This plate closes the motor end of a covered linear slide, carries one end of its cover and stops a runaway carriage.

Datum: the base's end face; y from the middle, heights from the underside.

- Base: 170 wide, walls up to 62. M8 threads at y ±68, height 29.5; M6 threads at y ±50, height 8.5. Two 6 mm pins at y ±68, height 6, stand out 7; their distance strays by 0.05.
- Cover: ends 12 beyond the base. Inside, its sides are at y ±74 and its flanks at height 88.5; the middle rises to 94.5 within y ±43. Its M6 screws come down at y ±58, 6 from the base.
- Load: two pads push outward at y ±51, height 76, with 9 kN together.
- Gutters, y 72 to 78 with floors at height 36, must drain through.
- Splashes; 800 a year.

The stop load decides this plate. It acts 46.5 mm above the M8 screws, so the plate bends there: 9,000 N x 46.5 / (140 x 12² / 6) = 125 MPa, with the screw recesses taken off the width. 6061-T6 stands about twice that. At 12 mm thick the plate also ends flush with the cover.

It is milled from plate and anodised. The M8 screws have low button heads, sunk 5 mm, which leaves 7 mm under them.

One pin enters a round 6 H7 hole and the other a slot that points at the first, so their distance may stray while height and angle stay fixed.

The outline follows the base, then slopes in at 45° to fill the cover with 0.6 mm of play at the sides. The flanks carry the cover and hold M6 threads in their edge. Two 4 mm holes, level with the gutter floors, let water out.

The model, in CadQuery:

```python
"""Drive end plate. Its inner face lies on x = 0, its outer face on x = END_T."""

import cadquery as cq

WIDTH = 170
END_T = 12  # end plates
PITCH = {3: 0.5, 4: 0.7, 5: 0.8, 6: 1, 8: 1.25}
CORE = {3: 2.5, 4: 3.3, 5: 4.2, 6: 5, 8: 6.8}
CLEAR = {3: 3.4, 4: 4.5, 5: 5.5, 6: 6.6, 8: 9}
SINK_D = {4: 8, 5: 10, 6: 11, 8: 15}  # for cap heads, but M8 for a button head
SINK_H = {4: 4.4, 5: 5.5, 6: 6.5, 8: 5}
DRILL_PAST = 3  # pitches of core hole under a blind thread
LEAD_IN = 0.5  # chamfer of bores, spigots and dowel holes
EDGE = 0.3  # broken edges and the mouths of threads
DOWEL_D = 6
DOWEL_SLOT_L, DOWEL_SLOT_DEEP = 8, 8  # the second dowel of each pair lies in a slot, so that their distance may stray
WALL_Z, WALL_Y = 62, 78  # top and inner face of the side walls
WALL_BEVEL = 4.5
FLOOR_Z = 12
SEAT_Z = 36  # rail seats
GUTTER_Y = 72  # a gutter along each wall takes what runs off the cover
DRAIN_D = 4  # through the end plates
DRAINS = [(s * (GUTTER_Y + WALL_Y) / 2, SEAT_Z + DRAIN_D / 2) for s in (-1, 1)]  # y, z
MOUNT_Y = 68
END_SCREWS = {d: [(s * y, z) for s in (-1, 1)] for d, y, z in ((6, 50, 8.5), (8, 68, 29.5))}  # y, z by thread; the upper pair takes the buffers' blow
END_DOWELS = [(s * MOUNT_Y, FLOOR_Z / 2) for s in (-1, 1)]  # y, z
COVER_Y = 76.5
COVER_T = 2.5
FLANK_Z = 91
BAND_Z = 97
BAND_Y, BAND_FOOT_Y = 45, 48
COVER_SCREW_Y = 58
COVER_THREAD = 15
COVER_PLAY = 0.6  # round the end plates


def both_sides(half):
    return half + [(-y, z, radius) for y, z, radius in reversed(half)]


def end_plate_outline():
    """It follows the base, carries the walls' bevel on up, and fills the cover."""
    side, bevel_z = COVER_Y - COVER_T - COVER_PLAY, WALL_Z - WALL_BEVEL
    return both_sides([
        (WIDTH / 2, 0, 1), (WIDTH / 2, bevel_z, 1), (side, bevel_z + WIDTH / 2 - side, 5), (side, FLANK_Z - COVER_T, 3),
        (BAND_FOOT_Y - COVER_T, FLANK_Z - COVER_T, 4.5), (BAND_Y - COVER_T, BAND_Z - COVER_T - COVER_PLAY, 2),
    ])


corners = end_plate_outline()
plate = cq.Workplane("YZ").polyline([(y, z) for y, z, _ in corners]).close().extrude(END_T)
for y, z, radius in corners:
    plate = plate.edges("|X").edges(cq.selectors.NearestToPointSelector((END_T / 2, y, z))).fillet(radius)
plate = plate.faces("<X").edges().chamfer(EDGE)

for d, places in END_SCREWS.items():
    plate = (
        plate.faces(">X").workplane(origin=(0, 0, 0))
        .pushPoints(places)
        .cboreHole(CLEAR[d], SINK_D[d], SINK_H[d])
    )

# As wide as a dowel, H7, with its lead-in; it points at the other dowel of the pair
slot_y, slot_z = END_DOWELS[1]
slot = cq.Workplane("YZ").center(slot_y, slot_z).slot2D(DOWEL_SLOT_L, DOWEL_D).extrude(DOWEL_SLOT_DEEP)
around_slot = cq.selectors.BoxSelector(
    (-1, slot_y - DOWEL_SLOT_L / 2 - 1, slot_z - DOWEL_D / 2 - 1),
    (1, slot_y + DOWEL_SLOT_L / 2 + 1, slot_z + DOWEL_D / 2 + 1),
)
plate = plate.cut(slot).faces("<X").edges(around_slot).chamfer(LEAD_IN)

plate = (
    plate.faces("<X").workplane(origin=(0, 0, 0))
    .pushPoints(END_DOWELS)
    .cskHole(DOWEL_D, DOWEL_D + 2 * LEAD_IN, 90)  # H7
    .faces("<X").workplane(origin=(0, 0, 0))
    .pushPoints(DRAINS)
    .cskHole(DRAIN_D, DRAIN_D + 2 * EDGE, 90)
)
plate = plate.faces(">X").edges().chamfer(EDGE)

# Blind threads for the cover, with their chamfer and the core hole under them
cover_screws = [(0, s * COVER_SCREW_Y) for s in (-1, 1)]
flank = cq.Workplane("XY", origin=(END_T / 2, 0, FLANK_Z - COVER_T))
plate = (
    plate.copyWorkplane(flank)
    .pushPoints(cover_screws)
    .cskHole(6, 6 + 2 * EDGE, 90, COVER_THREAD)
    .copyWorkplane(flank)
    .pushPoints(cover_screws)
    .hole(CORE[6], COVER_THREAD + DRILL_PAST * PITCH[6])
)

result = plate
```
